- Turns a live lead screw from a grounded motor, with up to 0.9 N m, and passes no thrust.
- Datum: the top of the screw's head, z = 0. The head is 18 mm across, with a slot along x, 4 mm wide and 6 mm deep. A 2 mm pin crosses the slot along y at z = -2.5, and must keep this part upright while the motor is off.
- The motor's hub, 18 mm across, starts at z = 42.2. Its slot runs along y, 4 mm wide and 8 mm deep, with 1 mm chamfers at its mouth. The 6.35 mm motor shaft stands in the middle of that slot, its end at z = 42.2.
- The axes may lie 0.5 mm apart.
- The hub comes down blind, and may start 2 mm to one side.
- 15 kV at test: at least 55 mm of path along the surface.
- The surrounding tube has a 38.2 mm bore. Air at up to 125 °C.
- 300 a year.

PEEK insulates, stays strong at 125 °C and machines well, so the part is turned from bar and its tongues are milled.

Crossed tongues, 3.9 mm thick in the 4 mm slots, slide to take up the offset. The body is 40.2 mm long, which leaves 2 mm of end play under the hub, so no thrust passes. The lower tongue has an eye of 3.2 × 2.2 mm for the pin, which lets it slide almost 0.6 mm each way.

An 8 mm hole splits the upper tongue into two lugs that straddle the shaft. Chamfers of 1 mm, with the hub's, help them find the slot from 3 - 0.95 = 2.05 mm to either side of it. Along the slot, a 10 mm mouth on the hole would catch the shaft from only 5 - 3.175 = 1.8 mm, and miss the 2 mm by 0.2 mm. So the hole is countersunk to 10.5 mm, which catches the shaft from 5.25 - 3.175 = 2.07 mm. The lugs are the weakest place: 900 / 13 = 69 N on each, 5 mm above a root of 5 × 3.9 mm, gives 27 MPa, against about 95 for PEEK when cold and roughly half that at 125 °C.

A plain body would offer only 40 mm of surface path. Five grooves, 4 mm wide and 4 mm deep, add 40 mm and make it 80.

The part in build123d (millimetres):

```python
"""Coupling insulator."""

from build123d import *

TONGUE_PLAY = 0.1
WASHER_T = 0.8
ENVELOPE_H = 42
CUP_H = 15.5
RING_H = 12
WELL = 12
NECK_H = 20
GUIDE_FLANGE = 2
CAP_H = 24
COUPLING_D, SLOT_W, END_PLAY, LEAD_IN = 18, 4, 2, 1
HEAD_H = 9
TONGUE_L = 5.5
CROSS_Z = 2.5
EYE_W, EYE_L = 2.2, 3.2  # the insulator slides 0.6 each way on that pin
HUB_SLOT = 8
SHAFT_ROOM, SHAFT_MOUTH = 8, 10.5  # the mouth catches the motor's shaft from 2 mm aside
SHED_ROOT, SHED_W, SHED_PITCH, SHEDS = 10, 4, 6.5, 5
STANDOFF_H = 85
SHAFT_L = 20.6
Z_ENVELOPE = RING_H + CUP_H
Z_NECK = Z_ENVELOPE + ENVELOPE_H + CUP_H
Z_STANDOFF = Z_NECK + NECK_H + RING_H
Z_TOP = Z_STANDOFF + STANDOFF_H
Z_MOTOR = Z_TOP + WASHER_T  # the motor stands on four washers
Z_WELL = Z_STANDOFF - WELL
Z_FOOT = Z_WELL + GUIDE_FLANGE
Z_CAP = Z_FOOT + CAP_H
Z_INSULATOR = Z_CAP + HEAD_H
Z_HUB = Z_MOTOR - SHAFT_L  # hub and shaft are stood flush on a flat while the set screw is tightened
INSULATOR_L = Z_HUB - Z_INSULATOR - END_PLAY
ON_BASE = (Align.CENTER, Align.CENTER, Align.MIN)
CUT = Mode.SUBTRACT


def disc(d, z0, z1, mode=Mode.ADD):
    """A round step or bore on the axis of the piece being built."""
    with Locations((0, 0, z0)):
        Cylinder(d / 2, z1 - z0, align=ON_BASE, mode=mode)


def across(z):
    """The plane of a hole that crosses the axis along y, at this height."""
    return Plane.XZ.shift_origin((0, 0, z))


def shed_heights():
    """The lower flanks of the grooves that lengthen the insulator's creepage path."""
    return [(INSULATOR_L - SHED_W) / 2 + (k - (SHEDS - 1) / 2) * SHED_PITCH for k in range(SHEDS)]


with BuildPart() as p:
    disc(COUPLING_D, 0, INSULATOR_L)
    with Locations((0, 0, -TONGUE_L)):
        Box(2 * COUPLING_D, SLOT_W - TONGUE_PLAY, TONGUE_L, align=ON_BASE)
    with Locations((0, 0, INSULATOR_L)):
        Box(SLOT_W - TONGUE_PLAY, 2 * COUPLING_D, HUB_SLOT, align=ON_BASE)
    chamfer(p.edges().filter_by(Axis.Y).group_by(Axis.Z)[-1], LEAD_IN)  # with the hub's, it finds the slot blind from 2 mm aside
    disc(COUPLING_D, -TONGUE_L, INSULATOR_L + HUB_SLOT, Mode.INTERSECT)
    with Locations((0, 0, INSULATOR_L + HUB_SLOT)):
        CounterSinkHole(SHAFT_ROOM / 2, SHAFT_MOUTH / 2, HUB_SLOT, 90)
    with BuildSketch(across(-CROSS_Z)):
        SlotOverall(EYE_L, EYE_W)
    extrude(amount=SLOT_W, both=True, mode=CUT)
    for z in shed_heights():
        disc(COUPLING_D, z, z + SHED_W, CUT)
        disc(SHED_ROOT, z, z + SHED_W)

result = p.part
```
